This frame joins the drive, battery and deck of a small indoor tracked robot; 1,000 are needed a year. From a datum midway between the four wheel axes (x sideways, y rearward, z up, in mm), it holds four gearmotors, 12 long in y, 10 high and 26 deep, with shafts at y ±45 and faces at x ±27, each with a 3.9 boss and two M1.6 threads 4.5 either side of the shaft, while the tracks start at x ±30 and end at y ±59. A 51.5 × 66 × 10.8 battery enters from below, closed in by a 53.6 × 80.6 × 2 cover with its lower face at z −8.8 and M2 screws at (±14.5, ±36.7); the deck lies at z 6.2, with M2.5 screws at (±26, ±36.3) and the camera head's at (±20.3, −36.7), which pull up with 240 N each, and motor leads cross to the front under its middle.

The frame has to place four shafts squarely and give threads to three neighbours, so I mill it from 6061-T6 bar. At 1,000 a year that avoids a casting die.

Two 26 mm motors end to end need 52 mm; the inside is 54 mm, and 2 mm walls make 58 mm, 1 mm clear of each track. The motors drop into 12.2 mm pockets, their bosses sliding down 4 mm slots that are open at the top. Round reliefs in the pocket corners make room for the square gearbox plates.

Between the pockets lies a 54 × 69 mm bay, open below for the battery. The two 4.4 mm ribs that bound it take all the deck, head and cover screws, with 5 mm of full thread. A notch 21 mm wide and 3 mm deep lets the leads cross both ribs. The cover sits flush in a 2 mm recess, and 0.3 mm chamfers lead motors and cover in.

CAD program (FreeCAD, mm):

```python
"""Chassis. Milled frame: a motor pocket at each end, the battery bay between two cross ribs.
z = 0 is its lower face, 8.8 below the wheel axes."""

import FreeCAD as App
import Part
from FreeCAD import Vector

SIDES = (-1, 1)  # right, left
CORNERS = [(side, end) for side in SIDES for end in SIDES]  # right front, right rear, left front, left rear
WHEELBASE = 90
TRACK_R, BAND = 10.6, 1.3  # inner radius at the wheels, thickness of the band
CLEAT_CROWN = 2.3
AXLE_Z = TRACK_R + BAND + CLEAT_CROWN
MOTOR_W = 12
MOTOR_H = 10
BOSS_D = 3.9
MOTOR_HOLES = 9
CHASSIS_L, CHASSIS_W, CHASSIS_H, CHASSIS_Z = 105, 58, 15, 5.4
CHASSIS_R, WALL = 1, 2
BAY_W = CHASSIS_W - 2 * WALL
BAY_L, BAY_R = 69, 3.1  # battery bay
POCKET_L = MOTOR_W + 0.2  # motor pockets
POCKET_Z = AXLE_Z - CHASSIS_Z - MOTOR_H / 2 - 0.1
RELIEF_R, RELIEF_IN = 1.6, 1.1  # corner reliefs for the gearbox plates
BOSS_SLOT, LEAD_IN = BOSS_D + 0.1, 0.3
WIRE_NOTCH_W, WIRE_NOTCH_H = 21, 3
COVER_L = 81
COVER_T = 2
RIB_Y = 36.7  # middle of the cross ribs
COVER_HOLES = [(14.5 * side, RIB_Y * end) for side, end in CORNERS]
FOOT_SCREWS = [(20.3 * side, -RIB_Y) for side in SIDES]
DECK_HOLES = [(26 * side, 36.3 * end) for side, end in CORNERS]
THREAD_DEPTH, TAP_HOLE_DEPTH = 5, 7
M16_CLEAR = 1.8
M2_CORE, M25_CORE = 1.6, 2.05


def rounded_box(width, length, height, radius, z=0):
    """Box centred on the z axis, standing on z, with rounded upright edges."""
    box = Part.makeBox(width, length, height, Vector(-width / 2, -length / 2, z))
    return box.makeFillet(radius, [e for e in box.Edges if e.BoundBox.ZLength > height / 2])


def chamfer_at(shape, z):
    """Chamfer the edges that lie at height z by LEAD_IN."""
    return shape.makeChamfer(LEAD_IN, [e for e in shape.Edges if abs(e.CenterOfMass.z - z) < 0.01])


axle = AXLE_Z - CHASSIS_Z
chassis = rounded_box(CHASSIS_W, CHASSIS_L, CHASSIS_H, CHASSIS_R)
chassis = chassis.cut(rounded_box(BAY_W, BAY_L, CHASSIS_H, BAY_R))

# Motor pockets, with a lead-in around the top
pocket_lead = rounded_box(BAY_W + 2 * LEAD_IN, POCKET_L + 2 * LEAD_IN, LEAD_IN + 1,
                          RELIEF_IN + LEAD_IN, CHASSIS_H - LEAD_IN)
pocket_lead = chamfer_at(pocket_lead, CHASSIS_H - LEAD_IN)
for end in SIDES:
    y = end * WHEELBASE / 2
    pocket = Part.makeBox(BAY_W, POCKET_L, CHASSIS_H, Vector(-BAY_W / 2, y - POCKET_L / 2, POCKET_Z))
    reliefs = [
        Part.makeCylinder(RELIEF_R, CHASSIS_H, Vector(i * (BAY_W / 2 - RELIEF_IN),
                                                      y + j * (POCKET_L / 2 - RELIEF_IN), POCKET_Z))
        for i, j in CORNERS
    ]
    chassis = chassis.cut(pocket.multiFuse(reliefs).removeSplitter())
    chassis = chassis.cut(pocket_lead.translated(Vector(0, y, 0)))

chassis = chassis.cut(Part.makeBox(WIRE_NOTCH_W, WHEELBASE, WIRE_NOTCH_H,
                                   Vector(-WIRE_NOTCH_W / 2, -WHEELBASE / 2, CHASSIS_H - WIRE_NOTCH_H)))

# Cover recess, with a lead-in around the bottom
chassis = chassis.cut(rounded_box(BAY_W, COVER_L, COVER_T, BAY_R))
cover_lead = rounded_box(BAY_W + 2 * LEAD_IN, COVER_L + 2 * LEAD_IN, LEAD_IN + 1, BAY_R + LEAD_IN, -1)
chassis = chassis.cut(chamfer_at(cover_lead, LEAD_IN))

# Each gearbox drops in with its boss in a slot, between its two screw holes
for end in SIDES:
    y, r = end * WHEELBASE / 2, BOSS_SLOT / 2
    left, right = Vector(-CHASSIS_W, y - r, axle), Vector(-CHASSIS_W, y + r, axle)
    up = Vector(0, 0, CHASSIS_H)
    arc = Part.Arc(left, Vector(-CHASSIS_W, y, axle - r), right).toShape()
    sides = Part.makePolygon([right, right + up, left + up, left])
    slot = Part.Face(Part.Wire([arc] + sides.Edges)).extrude(Vector(2 * CHASSIS_W, 0, 0))
    chassis = chassis.cut(slot)
    for side in SIDES:
        chassis = chassis.cut(Part.makeCylinder(M16_CLEAR / 2, 2 * CHASSIS_W,
                                                Vector(-CHASSIS_W, y + side * MOTOR_HOLES / 2, axle),
                                                Vector(1, 0, 0)))

for x, y in DECK_HOLES + FOOT_SCREWS:
    top = Vector(x, y, CHASSIS_H)
    chassis = chassis.cut(Part.makeCylinder(2.5 / 2, THREAD_DEPTH, top, Vector(0, 0, -1)))
    chassis = chassis.cut(Part.makeCylinder(M25_CORE / 2, TAP_HOLE_DEPTH, top, Vector(0, 0, -1)))
for x, y in COVER_HOLES:
    chassis = chassis.cut(Part.makeCylinder(2 / 2, THREAD_DEPTH, Vector(x, y, COVER_T)))
    chassis = chassis.cut(Part.makeCylinder(M2_CORE / 2, TAP_HOLE_DEPTH, Vector(x, y, COVER_T)))

result = chassis.removeSplitter()
Part.show(result)
```
